Behind a window in a robot's rear cover sits the panel for its controls. The cover's wall leans in by 3 degrees. Inside, it is flat for 97 mm each side of the middle, then curves at R 196 for 21 degrees, then at R 467 about the robot's centre, and round the corners at R 66. The side walls lean in by 3 degrees too, so the corners begin at 36.9 degrees at the lower edge and at 35.7 at the deck. The window is 544 mm wide and runs from 15 to 127 mm above the cover's lower edge; the deck's underside is at 134. Heights from that edge, and angles about the robot's centre, place the parts: display 104 × 64 mm at −21.4 degrees, 85 up; socket mouth 98 × 42 in the middle, 103 up; 19 mm buttons at 24 degrees, 57 and 93 up; a 22 mm stop button at 29.8 degrees, 95 up; light strips 90 × 12 at ±27.5 degrees, 36 up. The stop button gets struck by hand. 400 a year.

The panel curves in one direction only, so a flat sheet can make it. I laser-cut 3 mm ABS and bend it hot to the inside of the cover, with 0.2 mm left for glue. That needs a bending form but no mould. The panel turns into the corners at 35.5 degrees all the way up, a little before the cover does, so the gap grows there, to about 1.8 mm at the panel's lower tips. The glue must be one that fills 2 mm.

Its edges lie level, from 2 to 131 mm above the cover's lower edge. They lap the window by 13 mm below, 4 above and about 11 at each end. The top lap is small because the deck is close, so that edge needs backing against a blow on the stop button. An ABS rib, 10 mm deep and 6 high, gives it: it runs along the whole edge, bonded under the deck and to the panel's back.

Openings are 1 mm over the display and light strips and 0.6 mm over the buttons. The socket's is 98 × 42, the same as its mouth. The display's opening, 105 × 65, lies across the change from R 196 to R 467. Cut flat, it would distort in bending, so it is routed afterwards in a nest.

CAD program (OpenSCAD, mm):

```openscad
/*
Rear panel, in the leaning wall's own coordinates: the origin is outside on the cover's lower edge, in the middle, with y inward and z up the slope.

SKIRT_Z (that edge), DECK_Z, PANEL_Z and SOCKET_Z are heights above the floor; the other heights count from the edge.
*/

$fn = 96;

SKIRT_Z = 22;
DECK_Z = 160;
HALF_L = 453;
END_R = 471;
NOSE_R = 200;
CORNER_R = 70;
LEAN = 3;
WALL = 3.7;  // the cover's wall; the panel is glued to its inside
GLUE = 0.2;
PANEL_T = 3;
PANEL_Z = [24, 153];  // its edges lie level, and lap the window's all round
PANEL_TIP = 14;
PANEL_IN = WALL + GLUE;
NOSE_TURN = acos((HALF_L - NOSE_R) / (END_R - NOSE_R));
NOSE_X = (END_R - NOSE_R) * sin(NOSE_TURN);
PANEL_TURN = 35.5;  // where the panel begins to follow the corner
BUTTON_AT = 24;  // degrees round the end, and heights up the panel
BUTTON_H = [93, 57];
BUTTON_D = 19;
STOP_AT = 29.8;
STOP_H = 95;
STOP_D = 22;
LAMP_AT = 27.5;
LAMP_SPAN = 11;
LAMP_H = 36;
LAMP_W = 12;
DISPLAY_AT = -21.4;
DISPLAY_H = 85;
DISPLAY_SIZE = [104, 64];
SOCKET_Z = 125;
SOCKET_MOUTH = [98, 42];
SIDES = [1, -1];
ARC_STEPS = 48;

SOCKET_H = (SOCKET_Z - SKIRT_Z + PANEL_IN * sin(LEAN)) / cos(LEAN);

function polar(r, a, centre = [0, 0]) = centre + r * [cos(a), sin(a)];

function reverse(points) = [for (i = [len(points) - 1 : -1 : 0]) points[i]];

// Centre, radius, and the turns where each arc of the end's outline begins and ends.
ARCS = [
    [[NOSE_X, NOSE_R], NOSE_R, 0, NOSE_TURN],
    [[0, HALF_L], END_R, NOSE_TURN, PANEL_TURN],
    [polar(END_R - CORNER_R, PANEL_TURN - 90, [0, HALF_L]), CORNER_R, PANEL_TURN, PANEL_TURN + PANEL_TIP]
];

// One side of the outline, from the flat to the panel's tip.
function edge(inset, s) = [
    for (k = [0 : len(ARCS) - 1], i = [(k == 0 ? 0 : 1) : ARC_STEPS])
        let (
            arc = ARCS[k],
            t = arc[2] + (arc[3] - arc[2]) * i / ARC_STEPS,
            p = polar(arc[1] - inset, t - 90, arc[0])
        )
        [s * p[0], p[1]]
];

// A place on the panel's face, with z outward and y up.
module on_panel(angle, height) {
    translate([0, HALF_L, height])
        rotate([0, 0, angle])
            translate([0, PANEL_IN - END_R, 0])
                rotate([90, 0, 0])
                    children();
}

module on_flat(height) {
    translate([0, PANEL_IN, height])
        rotate([90, 0, 0])
            children();
}

// The strip between two insets from the end's outline, as far as the panel reaches.
module panel_band(outer, inner) {
    polygon(concat(
        reverse(edge(outer, -1)), edge(outer, 1),
        reverse(edge(inner, 1)), edge(inner, -1)
    ));
}

module panel_blank() {
    intersection() {
        linear_extrude(DECK_Z)
            panel_band(PANEL_IN, PANEL_IN + PANEL_T);
        rotate([LEAN, 0, 0])
            translate([-350, -200, PANEL_Z[0] - SKIRT_Z])
                cube([700, 400, PANEL_Z[1] - PANEL_Z[0]]);
    }
}

module round_opening(d) {
    translate([0, 0, -12])
        cylinder(d = d, h = 14);
}

module opening(width, height, radius) {
    translate([0, 0, -12])
        linear_extrude(14)
            offset(r = radius)
                square([width - 2 * radius, height - 2 * radius], center = true);
}

module panel_holes() {
    lamp = 2 * (END_R - PANEL_IN) * sin(LAMP_SPAN / 2) + 1;
    for (s = SIDES)
        on_panel(s * LAMP_AT, LAMP_H)
            opening(lamp, LAMP_W + 1, 1.5);
    on_panel(STOP_AT, STOP_H)
        round_opening(STOP_D + 0.6);
    for (h = BUTTON_H)
        on_panel(BUTTON_AT, h)
            round_opening(BUTTON_D + 0.6);
    on_panel(DISPLAY_AT, DISPLAY_H)
        rotate([0, 0.5, 0])
            opening(DISPLAY_SIZE[0] + 1, DISPLAY_SIZE[1] + 1, 2);
    on_flat(SOCKET_H)
        opening(SOCKET_MOUTH[0], SOCKET_MOUTH[1], 2);
}

difference() {
    panel_blank();
    panel_holes();
}
```
